In a robot's cocktail shaker, one upright ties together the arm's beam, the tin's support and the lid's hinge. Datum: tool flange face x = 0, flange axis z = 0.
- Beam: front face x = 113, 26 wide, M4 threads at y = ±9, z = 6 and −18.
- Tin support: bolts on from below at z = −82, with four M4 at x = 105.5 and 116.5, y = ±8.
- Hinge: fits over the top end, 26 wide, up to z = 106, with one M4 from each side at x = 117, z = 100.5.
- Behind, an air cylinder comes forward to x = 112. In front, the tin (axis x = 172) has a rim of radius 45.
- Load: tin and drink, 1.1 kg, shaken at 5 g, plus 34 N from the lid.
- Rinsed before every drink; 30 a year.

Cylinder and tin leave 15 mm between them, so the upright has to be thin there. I make it 8 mm thick, from x = 113 to 121: 1 mm clear of the cylinder and about 6 mm clear of the tin's rim.

Shaking and the lid load the foot with (54 + 34) N × 55 mm = 4.8 N m. At the lower screw row two 4.5 mm holes leave 17 × 8 mm, which sees 27 MPa. That is low for 6061-T6.

Four screws from below don't fit into an 8 mm edge. The foot therefore grows backward into a heel 20 mm deep and 16 mm high, with an 8 mm round in the inner corner. The outline is the same over the whole width, so it is profiled in one cut from plate milled to 26 mm, then drilled and tapped in a jig. Paint protects it from rinse water. The hinge's slot is only 26.1 mm wide, and paint of 0.05 mm a side would fill it, so the upright's sides are masked from z = 95 up, and so is the slot. Rinse water would creep into that bare joint, so it is put together with food-grade silicone sealant.

The part in FreeCAD (millimetres):

```python
"""Shaker spine."""

import FreeCAD as App
import Part
from FreeCAD import Vector

PITCH = {3: 0.5, 4: 0.7, 5: 0.8, 6: 1, 8: 1.25, 10: 1.5, 12: 1, 16: 1.5}  # fine from M12 on
TAP_DRILL = {3: 2.5, 4: 3.3, 5: 4.2, 6: 5, 8: 6.8, 10: 8.5, 12: 11, 16: 14.5}
CLEAR = {3: 3.4, 4: 4.5, 5: 5.5, 6: 6.6, 8: 9, 10: 11}
BEAM_HALF = 13
SPINE = (113, 121)
CUP_FLOOR = -70
CUP_SOLE = (42, 12)
SPINE_HEEL = (101, 16)
SPINE_SCREWS = tuple((y, z) for y in (9, -9) for z in (6, -18))
BRANCH_SCREWS = tuple((x, y) for x in (105.5, 116.5) for y in (8, -8))
SPINE_TOP = 106
SPINE_THREAD = 9
HINGE_SCREW = 100.5
X, Y, Z = Vector(1, 0, 0), Vector(0, 1, 0), Vector(0, 0, 1)


def drill(places, d, depth):
    """Plain holes from each point along its direction."""
    return [Part.makeCylinder(d / 2, depth, point, way) for point, way in places]


def tap(places, m, depth):
    """Blind tapped holes; under the thread the tap drill goes three pitches further."""
    threads = drill(places, m, depth)
    cores = drill(places, TAP_DRILL[m], depth + 3 * PITCH[m])
    return [thread.fuse(core) for thread, core in zip(threads, cores)]


BRANCH_TOP = CUP_FLOOR - CUP_SOLE[1]
BRANCH_BOLTS = [(Vector(x, y, BRANCH_TOP), Z) for x, y in BRANCH_SCREWS]
SPINE_BOLTS = [(Vector(SPINE[0], y, z), X) for y, z in SPINE_SCREWS]
HINGE_BOLTS = [(Vector(sum(SPINE) / 2, side * BEAM_HALF, HINGE_SCREW), Y * -side) for side in (1, -1)]


def spine_body():
    heel, instep = SPINE_HEEL[0], BRANCH_TOP + SPINE_HEEL[1]
    corners = [(heel, BRANCH_TOP), (SPINE[1], BRANCH_TOP), (SPINE[1], SPINE_TOP), (SPINE[0], SPINE_TOP), (SPINE[0], instep), (heel, instep)]
    points = [Vector(x, -BEAM_HALF, z) for x, z in corners]
    body = Part.Face(Part.makePolygon(points + points[:1])).extrude(Y * (2 * BEAM_HALF))
    for x, radius in ((SPINE[0], 8), (heel, 3)):
        middle = Vector(x, 0, instep)
        body = body.makeFillet(radius, [e for e in body.Edges if e.CenterOfMass.distanceToPoint(middle) < 0.001])
    return body


spine = spine_body()
for hole in drill(SPINE_BOLTS, CLEAR[4], SPINE[1] - SPINE[0]) + tap(BRANCH_BOLTS + HINGE_BOLTS, 4, SPINE_THREAD):
    spine = spine.cut(hole)

result = spine
Part.show(result)
```
